A small drone's battery sits in a bay in its belly, and we need the door: 200,000 a year, opened and shut by hand without a tool.

Heights are from the floor, y from the craft's middle, front negative. The bay's rim is at z = 4.5 mm. It is 22.8 mm wide from y = -17.4 to 20.2, then narrows to 15.2 mm at y = 26.9. At the front, two ears with inner faces 8.8 mm apart, each 1.6 mm thick, hold a 1.5 mm pin across the craft at y = -19.3, z = 5.2. At the rear, a 6.9 mm gap in the bay's wall leads up to a hole with a ledge. The ledge's top is at z = 16.4 and its edge at y = 27.05.

The 9.8 g cell lies loose on the door. In a 1 m fall it brings 0.1 J. Stay above z = 1.

The door has to open under a thumb yet stay shut when the cell lands on it. ABS is stiff enough for the panel and springy enough for a latch in the same piece, so one moulding does both. Two side pins form the hinge bore.

The panel is 1 mm thick and follows the bay's outline. Four ribs 2 mm deep run lengthwise underneath, so that a hard landing does not bow the panel and pull the latch off its ledge. They end 1.5 mm above the floor.

The latch is a tongue 6 mm wide that rises through the gap. It thins from 1.6 mm at the root to 0.9 mm, which spreads the bending along it. Its barb hooks 0.7 mm over the ledge with 0.25 mm of play, and a ramp up to the tip lets it snap shut.

The knuckle is 8.4 mm wide between the ears, with a 1.7 mm bore that turns freely on the pin.

CAD program (CadQuery, mm):

```python
"""Battery hatch. The cell's door with its knuckle and spring latch."""

import math

import cadquery as cq

WALL = 1
RIB = 0.9
BAY_FRONT, BAY_KNEE, BAY_REAR, BAY_X, BAY_REAR_X = -17.4, 20.2, 26.9, 11.4, 7.6
BAY_RIM = 4.5
LEDGE_Y = BAY_REAR + 0.15
HINGE_Y, HINGE_Z, KNUCKLE_R, HINGE_EAR_T = BAY_FRONT - 1.9, 5.2, 1.7, 1.6
PIN_D = 1.5
PIN_L = 12
PIN_PLAY = 0.2
HATCH_RIB_H, HATCH_RIBS = 2, [(7.2, -15, 24), (2.9, -19, 12)]  # at x, from y, to y
LATCH_W = 6
LATCH_T = 1.6
LATCH_Z = 16.4
LATCH_PLAY = 0.25
BARB = 0.7
BARB_W = 4.4
LATCH_TIP, TIP_LAND = LATCH_Z + 2.3, 0.45


def level(z):
    return cq.Workplane("XY", origin=(0, 0, z))


def both_sides(half):
    """The corners of a plan that is symmetric about y, from those of its +x half."""
    return [*half, *((-x, y) for x, y in reversed(half))]


def bay_plan():
    corners = both_sides([(BAY_X, BAY_FRONT), (BAY_X, BAY_KNEE), (BAY_REAR_X, BAY_REAR)])
    return cq.Sketch().polygon([*corners, corners[0]]).vertices().fillet(1.5).reset()


def hinge_bore(d):
    return cq.Workplane("YZ").center(HINGE_Y, HINGE_Z).circle(d / 2).extrude(PIN_L / 2 + 1, both=True)


under = BAY_RIM - WALL
catch, back = LATCH_Z + LATCH_PLAY, LEDGE_Y - 0.05
crest, front = catch + 0.3, back - RIB

hatch = level(BAY_RIM).placeSketch(bay_plan()).extrude(-WALL, taper=3)
hatch = hatch.faces("<Z").edges().chamfer(0.3)

# notch that passes the hinge's ears; the knuckle fills its middle
notch_w, flare = PIN_L + 0.6, 2 * WALL * math.tan(math.radians(3))
notch = (
    level(BAY_RIM)
    .center(0, BAY_FRONT)
    .rect(notch_w, 2 * WALL)
    .workplane(offset=-WALL)
    .rect(notch_w + flare, 2 * WALL + flare)
    .loft(ruled=True)
)
hatch = hatch.cut(notch)

# ribs, so that a hard landing doesn't bow the latch off its ledge
for x, start, end in HATCH_RIBS:
    for side in (x, -x):
        rib = (
            level(under)
            .center(side, (start + end) / 2)
            .slot2D(end - start, WALL + 0.05, 90)
            .extrude(-HATCH_RIB_H, taper=1)
        )
        hatch = hatch.union(rib)

rim = HINGE_Y + KNUCKLE_R
knuckle = (
    cq.Workplane("YZ")
    .moveTo(HINGE_Y, under)
    .lineTo(BAY_FRONT + 1.5, under)
    .lineTo(BAY_FRONT + 1.5, BAY_RIM)
    .lineTo(rim, BAY_RIM)
    .lineTo(rim, HINGE_Z)
    .threePointArc((HINGE_Y - KNUCKLE_R, HINGE_Z), (HINGE_Y, under))
    .close()
    .extrude(PIN_L / 2 - HINGE_EAR_T - 0.2, both=True)
)
hatch = hatch.union(knuckle).cut(hinge_bore(PIN_D + PIN_PLAY))

latch_y = BAY_REAR - LATCH_T / 2
latch = (
    level(BAY_RIM)
    .center(0, latch_y)
    .rect(LATCH_W, LATCH_T)
    .workplane(offset=crest - BAY_RIM)
    .center(0, back - RIB / 2 - latch_y)
    .rect(LATCH_W - 0.25, RIB)
    .loft(ruled=True)
)

# the barb's ramp runs right up to the tip
barb = (
    cq.Workplane("YZ")
    .polyline(
        [
            (front, crest),
            (front + 0.2, catch),
            (LEDGE_Y + BARB, catch),
            (LEDGE_Y + BARB, crest),
            (front + 0.05 + TIP_LAND, LATCH_TIP),
            (front + 0.05, LATCH_TIP),
        ]
    )
    .close()
    .extrude(BARB_W / 2, both=True)
)

result = hatch.union(latch).union(barb)
```
